Design the head of a three-stringed lute, 100 a year. Datum: middle of the nut on the playing face; x right, y back, z away from the body.

- **Neck:** 31 × 33 mm, round-backed, glued at z = −36. Its mortise is 12.1 × 18.1 mm, 29 mm deep, centred at y = 15.
- **Pegs:** axes cross x = 0 at (y, z) = (24.5, 63.5), (19, 41) and (14.5, 17). Grips go right, left, right, tilted 3.5° up, down and down. Each runs in two flanged bushes seated 20 mm from the middle: 12 mm at the grip, 10 mm opposite, 7.5 mm long. Flanges are 14.5 and 12.5 mm across, 3 mm thick.
- **Nut:** 32 mm wide, 3 mm thick, reaching 4.5 mm deep.
- **Buzz unit,** at x = −9.5, z = −15: a 6 × 10 mm sleeve 12 mm deep, a 4.5 mm spring seated 29 mm deep, and an M2.5 screw from behind whose 5 mm collar seats 34.5 mm deep.

The strings pull 200 N in all, and each peg holds 0.3 N m. Strings must be reachable for winding. Stay below z = 200.

Strings wind between the bushes, so the head is an open box. A 23 × 71.5 mm window passes right through, with 3.5 mm corners for the cutter. The cheeks are flat and 9.5 mm thick, and spot faces square each tilted bush to its axis. The strings' 200 N, about 20 mm off the middle, give 4 N m. With the bush holes out, the cheeks keep roughly 2,900 mm³, so the stress is about 1.4 MPa.

The buzz screw's collar seats 34.5 mm deep, and the neck is only 33 mm. So the head swells below the nut to 53 mm wide and 37.5 mm deep, which also leaves 14 mm of wood beside the sleeve.

Above the box the head sweeps back and widens to 72 mm. A 26 mm radius hollow beneath thins its end to a lip, 5 mm thick in the middle.

I rout it from a rosewood block on four sides and varnish it, masking the glue faces. Each peg's two holes are reamed in one set-up, to keep them in line. A 12 × 18 × 28 mm tenon goes into the neck.

CAD program (CadQuery, mm):

```python
"""Head."""

from math import atan2, cos, radians, sin
import cadquery as cq

GLUE = 0.05
NUT_Z = 740
HEAD_Z = 704  # the head's glue line
FACE_IN = 0.5
NECK_DEEP = 33
SWELL = [(HEAD_Z - NUT_Z, 15.5, 33, 15.5), (-31, 21, 35, 23), (-24, 25, 37, 25), (-16, 26.5, 37.5, 21),
         (-8, 25, 36, 14), (0, 22, 34, 8)]  # z, half width, depth, depth of the round back
SCROLL_ARCS, SCROLL_ROWS = ((195, 22), (70, 63)), 14  # radius and turn of the front's two arcs
SCROLL_HALF, SCROLL_DEEP, SCROLL_CROWN = 36, 25, 9  # at its end
CRESCENT, CRESCENT_R = (88, 90), 26  # the hollow that thins the end to a lip
CHEEK_X, CHEEK_FROM, SHOULDER_Z, SHOULDER_SLANT = 21, 2, 89, 25
WINDOW_W, WINDOW_Z = 23, (0.5, 72)
WINDOW_R = 3.5  # round corners
VALLEY_Z, VALLEY_DEEP, VALLEY_R = -6, 0.7, 11  # the hollow below the nut
TENON_W, TENON_H, TENON_L, TENON_R, TENON_Y = 12, 18, 28, 4.5, 15
NUT_W = 32
NUT_ROLL = 3
NUT_SUNK = 4.5
SPLAY = 3.5
PEGS = [(24.5, 63.5, SPLAY, 1), (19, 41, SPLAY, -1), (14.5, 17, -SPLAY, 1)]  # y, z, splay, side of the grip
BUSH_SEAT = 20
FLANGE_T = 3
FLANGE_OVER = 2.5
LARGE_BUSH = 12
SMALL_BUSH = 10
AT_NUT = 9.5
BUZZ_Z = -15
SLEEVE_W = 6
SLEEVE_L = 10
SLEEVE_R = 2
SLEEVE_H = 12
BUZZ_D = 2.5
SPRING_SEAT = 29
SPRING_HOLE = 4.8
THUMB_SEAT = 34.5
THUMB_COLLAR = (5, 4)
CLEAR = 0.5


def outline(plane, face, half, deep, back, crown=0.0):
    """A section of neck or head: face toward -y, sides bowed out to half, and a round back."""
    side_y = deep - back
    # middle of the side's arc, which meets the round back square to its width
    turn = atan2(half - face, side_y - crown)
    radius = ((half - face) ** 2 + (side_y - crown) ** 2) / (2 * (half - face))
    mid_x, mid_y = half - radius * (1 - cos(turn)), side_y - radius * sin(turn)

    section = cq.Workplane(plane).moveTo(-face, crown)
    if crown:
        section = section.threePointArc((0, 0), (face, crown))
    else:
        section = section.lineTo(face, 0)
    return (
        section.threePointArc((mid_x, mid_y), (half, side_y))
        .ellipseArc(half, back, 0, 180)
        .threePointArc((-mid_x, mid_y), (-face, crown))
        .wire()
        .val()
    )


SPOT_FACE = FLANGE_OVER + 0.5


def scroll_sections():
    """From the nut, the head sweeps back, widens, thins and takes a crown."""
    _, half, deep, back = SWELL[-1]
    (r1, turn1), (r2, turn2) = SCROLL_ARCS
    first, second = r1 * radians(turn1), r2 * radians(turn2)  # arc lengths
    for k in range(SCROLL_ROWS + 1):
        t = k / SCROLL_ROWS
        along = t * (first + second)
        a = min(along, first) / r1
        b = a + max(0, along - first) / r2
        origin = (0, r1 * (1 - cos(a)) + r2 * (cos(a) - cos(b)), r1 * sin(a) + r2 * (sin(b) - sin(a)))
        wide = SCROLL_HALF + (half - SCROLL_HALF) * (1 - t) ** 2
        yield outline(cq.Plane(origin, (1, 0, 0), (0, sin(b), cos(b))), wide - FACE_IN, wide,
                      deep + (SCROLL_DEEP - deep) * t**3, back, SCROLL_CROWN * sin(radians(min(90, 130 * t))) ** 2)


neck = cq.Solid.makeLoft([outline(cq.Plane((0, 0, z), (1, 0, 0), (0, 0, 1)), half - FACE_IN, half, deep, back)
                          for z, half, deep, back in SWELL])
scroll = cq.Solid.makeLoft(list(scroll_sections()))
part = cq.Workplane(obj=neck).union(cq.Workplane(obj=scroll))

# the cheeks are flat as far as the shoulder
cheek = (
    cq.Workplane("YZ", origin=(CHEEK_X, 0, 0))
    .polyline([
        (-1, CHEEK_FROM),
        (2 * NECK_DEEP, CHEEK_FROM),
        (-1 + 2 * NECK_DEEP * cos(radians(SHOULDER_SLANT)), SHOULDER_Z - 2 * NECK_DEEP * sin(radians(SHOULDER_SLANT))),
        (-1, SHOULDER_Z),
    ])
    .close()
    .extrude(CHEEK_X)
)
part = part.cut(cheek).cut(cheek.mirror("YZ"))

crescent = cq.Workplane("YZ").center(*CRESCENT).circle(CRESCENT_R).extrude(1.5 * SCROLL_HALF, both=True)
part = part.cut(crescent)

window = (
    cq.Workplane("XY")
    .box(WINDOW_W, 4 * NECK_DEEP, WINDOW_Z[1] - WINDOW_Z[0])
    .edges("|Y")
    .fillet(WINDOW_R)
    .translate((0, 0, sum(WINDOW_Z) / 2))
)
part = part.cut(window)

valley = (
    cq.Workplane("YZ")
    .center(VALLEY_DEEP - VALLEY_R, VALLEY_Z)
    .circle(VALLEY_R)
    .extrude(2 * CHEEK_X, both=True)
)
part = part.cut(valley)

nut_slot = (
    cq.Workplane("XZ")
    .slot2D(NUT_W + NUT_ROLL + 2 * GLUE, NUT_ROLL + 2 * GLUE)
    .extrude(NUT_SUNK, both=True)
)
part = part.cut(nut_slot)

tenon = (
    cq.Workplane("XY", origin=(0, TENON_Y, HEAD_Z - NUT_Z))
    .rect(TENON_W, TENON_H)
    .extrude(-TENON_L)
    .edges("|Z")
    .fillet(TENON_R)
)
part = part.union(tenon)

for end, d in ((1, LARGE_BUSH), (-1, SMALL_BUSH)):
    for y, z, splay, side in PEGS:
        out = end * side
        axis = cq.Plane((0, y, z), (0, 1, 0), (out * cos(radians(splay)), 0, out * sin(radians(splay))))
        bush = cq.Workplane(axis).workplane(offset=BUSH_SEAT / 2).circle(d / 2).extrude(BUSH_SEAT / 2)
        flange = cq.Workplane(axis).workplane(offset=BUSH_SEAT).circle((d + SPOT_FACE) / 2).extrude(FLANGE_T)
        part = part.cut(bush).cut(flange)

buzz = (-AT_NUT, 0, BUZZ_Z)
sleeve = (
    cq.Workplane("XY")
    .box(SLEEVE_W + 2 * GLUE, 2 * SLEEVE_H, SLEEVE_L + 2 * GLUE)
    .edges("|Y")
    .fillet(SLEEVE_R + GLUE)
    .translate(buzz)
)
spring = cq.Workplane("XZ", origin=buzz).circle(SPRING_HOLE / 2).extrude(-SPRING_SEAT)
screw = cq.Workplane("XZ", origin=buzz).circle((BUZZ_D + CLEAR) / 2).extrude(-2 * NECK_DEEP)
thumb = (
    cq.Workplane("XZ", origin=(-AT_NUT, THUMB_SEAT, BUZZ_Z))
    .circle(THUMB_COLLAR[0] / 2 + CLEAR)
    .extrude(-THUMB_COLLAR[1])
)
part = part.cut(sleeve).cut(spring).cut(screw).cut(thumb)

result = part
```
